- Parts a live wire-feed frame from the gear head that drives it. Up to 113 V stands between them.
- Datum: the drive shaft's axis.
- Gear head: round face, 68 mm across. M5 threads at 28 mm radius, at 0°, 30°, 150° and 180°.
- Frame: flat wall with 8 mm holes at the same four places. Insulating bushes of 8 mm pass through them and stand 4 mm out toward the gear head.
- Drive shaft: a plastic sleeve, hexagon 14 mm across flats, turns through the middle.
- The shaft lets the gear head stand up to 8 mm off the wall.
- Loads: 5 N m of drive torque, and the 2.1 kg of gear head and motor.
- Metal dust from the wire.
- One per feeder, 1,000 a year.

A flat plate between the two faces is enough, if it also covers the bushes' ends. At 6 mm it takes in their 4 mm and leaves 2 mm, so they never touch the gear head and the screws clamp the plate itself.

Phenolic laminate stays stiff under lasting screw pressure, where a softer plastic would creep and let the gear head loosen. The plate is milled from sheet, outline and holes in one clamping.

The outline is 74 mm square with 32 mm corner radii. It stands at least 3 mm past the gear head's rim, which lengthens the path for dust, and leaves 5 mm outside the holes.

The four 8 mm holes match the bushes. The middle hole is 18 mm, since the sleeve's hexagon measures 16.2 mm over its corners.

The four screws' common centre lies 7 mm off the shaft's axis, with two screws 28.9 mm from it and two 25.2 mm. The torque puts only 5 × 0.0289 / (2 × 0.0289² + 2 × 0.0252²) ≈ 49 N on the most loaded screw positions.

The part in CadQuery (millimetres):

```python
"""Gear head insulator."""

import math
import cadquery as cq


def radial(radius, angle):
    return radius * math.cos(math.radians(angle)), radius * math.sin(math.radians(angle))


FEED_INSULATION = 6
GEAR_BUSH_D = 8

GEAR_HEAD_SCREWS, FEED_SHAFT_HOLE = [radial(28, angle) for angle in (0, 30, 150, 180)], 18

result = (
    cq.Workplane("XY")
    .box(74, 74, FEED_INSULATION, centered=(True, True, False))
    .edges("|Z")
    .fillet(32)
    # bush holes
    .faces(">Z")
    .workplane(origin=(0, 0, 0))
    .pushPoints(GEAR_HEAD_SCREWS)
    .hole(GEAR_BUSH_D)
    # shaft hole
    .faces(">Z")
    .workplane(origin=(0, 0, 0))
    .hole(FEED_SHAFT_HOLE)
)
```
